- Needed: 4,000 a year, one for each end of a motor's stator stack.
- It keeps eight coils off the steel at the stack's end and holds them while they are wound. Heights are from the stack's face.
- Stack: eight poles 9 mm wide; the shoe's back is 27 mm from the axis.
- Slot liners, 0.5 mm thick with 0.02 mm of play, stand 1.1 mm out of the slots. The wire must run from liner to insulator without a step.
- Coils: 1.0 mm wire in four layers, 4.3 mm thick, out to 34 mm from the axis. The wire must reach neither bore nor housing.
- Housing bosses, 8.4 mm across on radius 40 mm, stand behind every second pole.
- At one end a 1.6 mm circuit board lies 11 mm up, on four 2.3 mm holes at radius 35.4 mm, midway between poles.
- The motor cuts out at 95 °C.

I mould it in PA6-GF30, which stays stiff under wire tension when warm. Outer wall, fences and posts stand along the axis with 0.6° of draft, so a plain two-part mould opens.

A pad on each pole, 8.8 mm wide and 1.2 mm high, fits between the liners' ends and holds the 1.3 mm deck 0.1 mm clear of them. Along poles and shoes the deck's openings are flush with the liners' inner faces, so the wire meets no step. At the yoke the outer wall stands 0.48 mm further in than the liner, but no wire lies there.

The deck's two upper edges along each pole, over which the wire bends, have a radius of 0.5 mm from fence to outer wall. Sharp edges could damage its enamel under tension; on these the 1.0 mm wire bends round its own diameter.

The coil's top comes to 2.5 + 4.3 = 6.8 mm. A fence on each shoe, 7.5 mm high, keeps the wire from the bore, and the outer wall is 9 mm high. That wall is an octagon with its flats behind the poles, 35.1 mm from the axis, where the housing's bosses begin at 35.8 mm. Its corners have room for four posts 11 mm high, with 1.8 mm pegs for the board. Both ends use the same moulding, and at the other end the posts stand free.

The model, in CadQuery:

```python
"""Pole insulator. Stands on the stack's face, z = 0, on pads that fit between the liners' ends; its openings are flush with the liners along poles and shoes."""

from math import cos, radians, sin, tan
import cadquery as cq

POLES = 8
STATOR_BORE = 47
POLE_W, SHOE_BACK, YOKE, SLOT_MOUTH, SLOT_CORNER = 9, 27, 35, 2.5, 0.5
POLE_PITCH = 360 / POLES
LINER_T = 0.5
LINER_PLAY = 0.02
PAD_H, PAD_PLAY, INSULATOR_T, INSULATOR_BLEND, RIM_T, RIM_H, FENCE_H, MOULD_DRAFT = 1.2, 0.1, 1.3, 0.3, 1.1, 9, 7.5, 0.6
POST_R = 35.4
POST_D = 3.4
POST_H = 11
PEG_D = 1.8
PEG_H = 2.5
BEND_R = 0.5  # the wire bends over the deck's edges along each pole
COIL_OUT = 34
COIL_INSET = LINER_PLAY + LINER_T  # the wire lies on the liner
DECK = PAD_H + INSULATOR_T
INSULATOR_RIM = COIL_OUT + RIM_T


def polar(r, angle):
    return r * cos(radians(angle)), r * sin(radians(angle))


def turned(point, angle):
    c, s = polar(1, angle)
    return point[0] * c - point[1] * s, point[0] * s + point[1] * c


def slope(angle, length):
    return length * tan(radians(angle))


def slot_side(inset, mouth):
    """One side of a winding slot whose middle is +x, from the shoe's tip to the yoke's corner."""
    half = POLE_PITCH / 2
    back, side, yoke = SHOE_BACK + inset, POLE_W / 2 + inset, YOKE - inset
    tip = (back * sin(radians(half)) - mouth / 2) / cos(radians(half))
    return [turned(p, -half) for p in ((back, tip), (back, side), (yoke, side), (yoke, slope(half, yoke)))]


def slot_outline(inset=0, mouth=SLOT_MOUTH):
    side = slot_side(inset, mouth)
    return [*side, *[(x, -y) for x, y in side[-2::-1]]]


def open_slot(inset=0, mouth=SLOT_MOUTH):
    """The slot with its mouth, which opens into the bore."""
    inside = STATOR_BORE / 2 - 1
    return [(inside, -mouth / 2), *slot_outline(inset, mouth), (inside, mouth / 2)]


def winding_slot(inset=0, mouth=SLOT_MOUTH, corner=SLOT_CORNER):
    """The slot through the deck's thickness."""
    return (
        cq.Workplane("XY", origin=(0, 0, PAD_H))
        .polyline(open_slot(inset, mouth))
        .close()
        .extrude(INSULATOR_T)
        .edges("|Z")
        .filter(lambda e: abs(e.Center().y) > mouth)
        .fillet(corner)
    )


LINER_MOUTH = SLOT_MOUTH + 0.4


def corners(apothem):
    """Corners of a polygon with a flat towards each pole."""
    half = POLE_PITCH / 2
    return [polar(apothem / cos(radians(half)), half + i * POLE_PITCH) for i in range(POLES)]


def octagon(z, apothem):
    return cq.Workplane("XY", origin=(0, 0, z)).polyline(corners(apothem)).close()


def drafted_octagon(apothem, top_apothem):
    """From the deck to the top of the outer wall."""
    return (
        octagon(DECK, apothem)
        .workplane(offset=RIM_H - DECK)
        .polyline(corners(top_apothem))
        .close()
        .loft(ruled=True)
    )


def spun(body, angle):
    return body.rotate((0, 0, 0), (0, 0, 1), angle)


pole_side, shoe_back = POLE_W / 2 + COIL_INSET, SHOE_BACK + COIL_INSET  # where the deck's openings begin
# what rounding takes off the deck on both sides of a pole, from fence to outer wall
bends = (
    cq.Workplane("YZ", origin=(shoe_back, 0, 0))
    .pushPoints([(-pole_side, DECK), (pole_side, DECK)])
    .rect(2 * BEND_R, 2 * BEND_R)
    .extrude(COIL_OUT - shoe_back)
    .cut(
        cq.Workplane("YZ", origin=(shoe_back, 0, 0))
        .pushPoints([(BEND_R - pole_side, DECK - BEND_R), (pole_side - BEND_R, DECK - BEND_R)])
        .circle(BEND_R)
        .extrude(COIL_OUT - shoe_back)
    )
)

fence = SHOE_BACK + COIL_INSET - INSULATOR_T
insulator = octagon(PAD_H, INSULATOR_RIM).extrude(INSULATOR_T).cut(octagon(PAD_H, fence).extrude(INSULATOR_T))
slot = winding_slot(COIL_INSET, LINER_MOUTH, INSULATOR_BLEND)
for i in range(POLES):
    insulator = insulator.cut(spun(slot, (i + 0.5) * POLE_PITCH))
insulator = insulator.union(
    octagon(PAD_H, INSULATOR_RIM).extrude(INSULATOR_T).cut(octagon(PAD_H, COIL_OUT).extrude(INSULATOR_T))
)

# round the edges over which the wire bends
for i in range(POLES):
    insulator = insulator.cut(spun(bends, i * POLE_PITCH))

# a pad on each pole
pads = (
    cq.Workplane("XY")
    .polarArray((fence + INSULATOR_RIM) / 2, 0, 360, POLES)
    .rect(INSULATOR_RIM - fence, POLE_W - 2 * PAD_PLAY)
    .extrude(PAD_H)
)
insulator = insulator.union(pads)

# outer wall
draft = slope(MOULD_DRAFT, RIM_H - DECK)
wall = drafted_octagon(INSULATOR_RIM, INSULATOR_RIM - draft).cut(drafted_octagon(COIL_OUT, COIL_OUT + draft))
insulator = insulator.union(wall)

# a fence on each shoe keeps the wire from the bore
fences = (
    cq.Workplane("XY", origin=(0, 0, DECK))
    .polarArray(fence + INSULATOR_T / 2, 0, 360, POLES)
    .rect(INSULATOR_T, 2 * POLE_W)
    .extrude(FENCE_H - DECK, taper=MOULD_DRAFT)
)
insulator = insulator.union(fences)

# posts and pegs for the winding board
post = (
    cq.Workplane("XZ")
    .polyline([
        (0, PAD_H),
        (POST_D / 2, PAD_H),
        (POST_D / 2 - slope(MOULD_DRAFT, POST_H - PAD_H), POST_H),
        (PEG_D / 2, POST_H),
        (PEG_D / 2, POST_H + PEG_H),
        (0, POST_H + PEG_H),
    ])
    .close()
    .revolve(360, (0, 0, 0), (0, 1, 0))
    .translate((POST_R, 0, 0))
)
for i in range(4):
    insulator = insulator.union(spun(post, POLE_PITCH / 2 + i * 90))

result = insulator
```
